This part closes a pool robot's filter basket and serves as the handle for lifting it out full. Measure from the middle of the basket's rim, z up. The rim is 94 x 154 mm outside, with 10 mm corners and a 2 mm wall that leans in by 0.75° going down. In the middle of each long side is a window 37 mm wide, with its top edge 14.05 mm below the rim. At 26 mm below the rim the basket enters a well 106 mm wide. Fingers on the robot's hood come down to z = 2.5 at y = ±60, to keep the filter from rising. Near the middle there is 38 mm of headroom. A full basket weighs about 15 N wet. Air caught under the cover must get out as the robot sinks. It is opened by hand, often. We make 2,000 a year.

The cover must hold on to the basket while it is carried, yet open by hand. I mould it in PP, which bends repeatedly without breaking, with two clips that hook under the upper edges of the windows.

Each barb catches by 0.8 mm, and must spread by 1.0 mm to pass the rim, since the basket widens upward. Its legs are about 2 mm thick and 14 mm long, so opening strains them by 1.5 x 2 x 1.0 / 14² = 1.5%, which PP takes. The barbs' upper faces lie 14.3 mm below the rim, which leaves 0.25 mm of play under the windows' edges. At 14.1 mm the play would be only 0.05 mm: two mouldings vary by more than that, and some covers would not snap in. The clip tips flare outward for a fingertip, and end 22 mm below the rim, above the well. An opening between each clip's legs lets the mould reach the barb without a slide.

The plate is 2 mm thick, so it fits under the hood's fingers. A lip 7 mm deep locates it inside the rim. The grip is an upright rib 64 mm long with a cross rib at each end, and reaches z = 18. Two 3 mm holes let the air out.

The model, in FreeCAD:

```python
"""Filter cover. Two clips hook under the edges of the basket's windows, so that its grip lifts the full basket."""

import math
import FreeCAD as App
import Part
from FreeCAD import Vector

SHUT_OFF = 3
WELL_DRAFT = 0.75
RIB_T = 2.4
BASKET_X, BASKET_Y, BASKET_R, BASKET_TOP_Z, BASKET_WALL = 47, 77, 10, 222, 2
WINDOW_H = 71
WINDOW_BAR = 6
MESH_Z = 134
CLIP_W, CLIP_LEG, CLIP_BARB, COVER_VENT_D, COVER_VENT_Y = 34, 6, 0.8, 3, 45
Z_AXIS = Vector(0, 0, 1)


def lean(height, draft):
    """How far a wall of this height leans at this draft."""
    return abs(height) * math.tan(math.radians(draft))


def outline(x, y, r, z):
    """A rectangle at height z that reaches to +-x and +-y, with corners of radius r."""
    corners = ((1, 1), (-1, 1), (-1, -1), (1, -1))
    if not r:
        points = [Vector(sx * x, sy * y, z) for sx, sy in corners]
        return Part.makePolygon(points + points[:1])
    arcs = [Part.makeCircle(r, Vector(sx * (x - r), sy * (y - r), z), Z_AXIS, 90 * i, 90 * i + 90)
            for i, (sx, sy) in enumerate(corners)]
    edges = []
    for arc, following in zip(arcs, arcs[1:] + arcs[:1]):
        edges += [arc, Part.makeLine(arc.Vertexes[-1].Point, following.Vertexes[0].Point)]
    return Part.Wire(edges)


def slab(x, y, r, z0, z1, draft):
    """A block that reaches to +-x and +-y at z0, with corners of radius r, and narrows towards z1."""
    d = lean(z1 - z0, draft)
    return Part.makeLoft([outline(x, y, r, z0), outline(x - d, y - d, r - d if r else 0, z1)], True, True)


def rib(a, b, z0, z1, t=RIB_T, draft=0.6):
    """A drafted rib from point a to point b, t thick at its root z0."""
    middle = App.Placement(Vector((a[0] + b[0]) / 2, (a[1] + b[1]) / 2, 0),
                           App.Rotation(Z_AXIS, math.degrees(math.atan2(b[1] - a[1], b[0] - a[0]))))
    block = slab(math.dist(a, b) / 2, t / 2, 0, z0, z1, draft)
    block.Placement = middle
    return block


def prism(points, half_width):
    """A profile of (x, z) points, extruded to +-half_width along y."""
    corners = [Vector(px, -half_width, pz) for px, pz in points]
    return Part.Face(Part.makePolygon(corners + corners[:1])).extrude(Vector(0, 2 * half_width, 0))


CATCH_Z = MESH_Z + WINDOW_BAR / 2 + WINDOW_H - BASKET_TOP_Z - 0.1  # 0.05 below the top edge of the upper windows, from the rim; the barbs lie 0.2 lower still, so that they snap in


def clip_window():
    """The opening between the legs of the cover's clip, over its barb."""
    inner = BASKET_X - lean(CATCH_Z, WELL_DRAFT) - CLIP_BARB - lean(BASKET_WALL - CATCH_Z, SHUT_OFF) - 0.05
    return slab(CLIP_LEG, CLIP_W / 2 - CLIP_LEG, 0, BASKET_WALL, CATCH_Z - 0.2, SHUT_OFF).translated(Vector(inner + CLIP_LEG, 0, 0))


def clip_width():
    """What the cover's clips lie within; they narrow towards their tips."""
    return slab(2 * BASKET_X, CLIP_W / 2, 0, 0, CATCH_Z - 9, SHUT_OFF).fuse(slab(2 * BASKET_X, CLIP_W / 2, 0, 0, BASKET_WALL, 2))


x, y, r = BASKET_X - BASKET_WALL - 0.1, BASKET_Y - BASKET_WALL - 0.1, BASKET_R - BASKET_WALL
inner, barb, catch = BASKET_X + 0.1, BASKET_X - lean(CATCH_Z, WELL_DRAFT) - CLIP_BARB, CATCH_Z - 0.2

clip = prism([(inner - 1, 0), (inner, 0), (inner + 0.2, catch), (inner + 0.3, catch - 4), (inner + 3.4, catch - 8), (inner + 4.8, catch - 8), (inner + 4.8, catch - 7),
              (inner + 2.3, catch - 3), (inner + 2, BASKET_WALL), (inner - 1, BASKET_WALL)], CLIP_W / 2)
clip = clip.common(clip_width())
clip = clip.fuse(prism([(barb, catch), (barb, catch - 0.6), (inner + 0.3, catch - 3.5), (inner + 1, catch - 3.5), (inner + 1, catch)],
                       CLIP_W / 2 - CLIP_LEG - 1.5)).removeSplitter()

cover = slab(BASKET_X, BASKET_Y, BASKET_R, 0, BASKET_WALL, 2).fuse(slab(x, y, r, 0, -7, 1.5)).removeSplitter()
cover = cover.cut(slab(x - 1.4, y - 1.4, r - 1.4, -7, 0, 1))
cover = cover.cut(slab(BASKET_X, CLIP_W / 2 - CLIP_LEG + 1, 0, -7, 0, SHUT_OFF))  # the lip stops at the clips
cover = cover.multiFuse([rib((0, -32), (0, 32), BASKET_WALL, 18, 1.8), *[rib((-9, s * 32), (9, s * 32), BASKET_WALL, 18, 1.8) for s in (-1, 1)]]).removeSplitter()  # grip
cover = cover.multiFuse([clip.rotated(Vector(0, 0, 0), Z_AXIS, angle) for angle in (0, 180)]).removeSplitter()
for angle in (0, 180):
    cover = cover.cut(clip_window().rotated(Vector(0, 0, 0), Z_AXIS, angle))
for vent_y in (-COVER_VENT_Y, COVER_VENT_Y):  # let out the air that the wet mesh would hold
    cover = cover.cut(Part.makeCylinder(COVER_VENT_D / 2, BASKET_WALL + 2, Vector(0, vent_y, -1)))

result = cover.removeSplitter()
Part.show(result)
```
